In a fork truck's lift, a lever on each side pushes against the drive frame through a steel track roller, 35 mm in diameter and 18 mm wide. This part gives that roller its track. Measured from the steering axis and the floor, the roller's centre stays at 152 mm height and moves from 0 to 10 mm toward the forks and back with each lift. The roller lies 127 to 145 mm from the truck's centreline. It presses upward with up to 6.6 kN, and downward lightly when the truck is hoisted. The part joins a wall 135 mm ahead of the axis and a deck whose underside is at 236 mm. Over one of the truck's two plates the deck has a notch, 32 mm wide and centred on the axis, for a screw of the steering gear that dips to 242 mm. A 12 mm castor shelf is welded to the part's outer face, 35 to 65 mm ahead of the axis and 140 to 152 mm above the floor. The part must stay outside the drive unit's circle of 124 mm radius and inside the lever, which starts 146 mm from the centreline. Each truck has two, so 300 a year.

Contact pressure settles the material. On a 15 mm plate between 126 and 141 mm from the centreline, the roller bears over about 13 mm. With 6.6 kN that makes roughly 1.0 GPa, which would dent mild steel, so I use 450 HB wear plate. It can still be laser-cut and welded.

The track is a closed slot, 60 mm long and 35.4 mm wide, milled after cutting. The 0.4 mm of play lets the roller turn against one face at a time, and the lower face catches it when the truck is hoisted. The slot is centred 5 mm behind the steering axis, so its flat part runs about 7 mm past the roller's travel at each end.

The plate's front edge welds to the wall and its top to the deck, which takes the upward push. At the deck's notch the weld is left out, and the 66 mm of metal above the slot bridges the gap. Under the slot 22 mm of metal remains.

The part in CadQuery (millimetres):

```python
"""Rib. x = 0 lies 215 mm behind the steering axis, with the forks toward +x; y = 0 is the truck's centreline and z = 0 the floor."""

import cadquery as cq

WALL_T = 8
WALL_X = -358
DECK_Z = 236
RIB_Y, RIB_T, RIB_Z, TRACK_X, TRACK_L = 126, 15, 112, -210, 60
STROKE = 120
TRACK_PLAY = 0.4
TRACK_D = 35
SHAFT_Z = 212
TRACK_Z = SHAFT_Z - STROKE / 2


def side(y):
    """Workplane in x, z; extrudes toward -y."""
    return cq.Workplane("XZ", origin=(0, y, 0))


wall = WALL_X + WALL_T
rib = (
    side(-RIB_Y)
    .polyline([(wall, RIB_Z), (TRACK_X + 60, RIB_Z), (TRACK_X + 100, DECK_Z), (wall, DECK_Z)])
    .close()
    .extrude(RIB_T)
    .edges("|Y").edges("<Z").edges(">X")
    .fillet(25)
)
track = side(-RIB_Y).center(TRACK_X, TRACK_Z).slot2D(TRACK_L, TRACK_D + TRACK_PLAY).extrude(RIB_T)

result = rib.cut(track)
```
